One end of a mulcher's rotor turns on this short shaft; the drive is at the other end.

Datum: the inner end of the bearing's inner ring, with distances inward unless stated.
- The ring has a 30 mm bore and is 38.1 mm long, outward. A closed cap leaves about 20 mm beyond it.
- Two discs inside the rotor hold the part, welded to it. Their bores are 35.05 mm, and they lie at 24 to 32 mm and at 100 to 108 mm.
- A liner with a 38 mm hole stands at 8 to 11 mm.
- The far bearing places the rotor endways. Errors in the welded length must be taken up here.
- If a blade pair near this end is lost, the bearing carries 2,730 N, 16 mm outward of the datum.
- 2,987 rpm. 300 a year.

The part is welded in but must run true, so I turn it from S355 bar, which welds without trouble. The body is 35 mm in diameter. It slides through both discs and clears the liner by 1.5 mm all round.

The journal is 29.97 mm, a sliding fit in the ring. Its shoulder stands 3 mm short of the ring, and this gap takes up errors in the rotor's length; the bearing is locked to the shaft last. The journal is 43.9 mm long and ends 2.8 mm beyond the ring, well inside the cap, with a 0.8 mm chamfer to lead it in.

At the outer disc the lost-blade load acts on a 40 mm lever: 109 N m on a 35 mm shaft is 26 MPa. At the shoulder, 52 N m on 30 mm makes 20 MPa. The inner end reaches 10 mm past the second disc, for its weld. No torque passes here, so it has no key.

CAD program (FreeCAD, mm):

```python
"""Left stub. z runs outward along its axis from the rotor's middle; the brief's datum lies at z = 408.1."""

import FreeCAD as App
import Part
from FreeCAD import Vector

CHAMFER = 0.8  # lead-in on bores and shaft ends
SLIP = 0.03
SHAFT_D = 30
STUB_D, STUB_FROM, STUB_SHOULDER, STUB_LEFT_END = 35, 290, 408.1, 449
STUB_FLOAT = 3  # the right shoulder places the rotor; the left one stands back from its bearing


def half_section(corners):
    """A face in the XZ plane through corners (r, z)."""
    points = [Vector(r, 0, z) for r, z in corners]
    return Part.Face(Part.makePolygon(points + points[:1]))


JOURNAL_R = (SHAFT_D - SLIP) / 2
STUB_ROOT = [(JOURNAL_R, STUB_SHOULDER), (STUB_D / 2, STUB_SHOULDER)]
LEFT_STUB_LINE = [(JOURNAL_R - CHAMFER, STUB_LEFT_END), (JOURNAL_R, STUB_LEFT_END - CHAMFER), *((r, z - STUB_FLOAT) for r, z in STUB_ROOT)]

stub = half_section([(0, STUB_LEFT_END), *LEFT_STUB_LINE, (STUB_D / 2, STUB_FROM), (0, STUB_FROM)]).revolve(Vector(0, 0, 0), Vector(0, 0, 1), 360)

result = stub
Part.show(result)
```
